A cable with a 7.5 mm round jacket must be gripped and sealed where it enters a motor, against dust, splashes and oil. The space for the seal is a ring round the cable, 9.5 mm in outside diameter. Below it is the end of a brass neck with a 7.8 mm hole, above it a nut's lip with an 8.2 mm hole. Screwing the nut down brings these two faces together, to 2.8 mm apart at the very least. There are two cables to a motor and 2,000 motors a year.

Rubber that is shut in on all sides but one can only move toward the open side, and here that is the cable. So a plain length of tube does the work, with no cone or groove. Nitrile stands the oil, and extruded tube of 7.5 x 9.5 mm is simply cut to length.

The free length is 4.4 mm. Tightened to 3.4 mm, the same volume of rubber closes the bore from 7.5 to about 6.8 mm, so it presses some 0.3 mm into the jacket all round. The nut then still has 0.6 mm to go before its faces are 2.8 mm apart, for a thin cable or for rubber that has set. The bore equals the jacket, so the short bush can be pushed on dry. A little grease goes on its outside only, where the nut turns against it; in the bore it would help the cable to slip. How hard it holds the cable is to be tested.

The part in FreeCAD (millimetres):

```python
"""Gland bush. At its free length."""

import FreeCAD as App
import Part
from FreeCAD import Vector

BUSH_D, BUSH_L = 9.5, 4.4  # shut in by neck, nut and lip and shortened by 1, the bush bites 0.3 into the jacket
CABLE_D = 7.5

bush = Part.makeCylinder(BUSH_D / 2, BUSH_L)
bush = bush.cut(Part.makeCylinder(CABLE_D / 2, BUSH_L))

result = bush
Part.show(result)
```
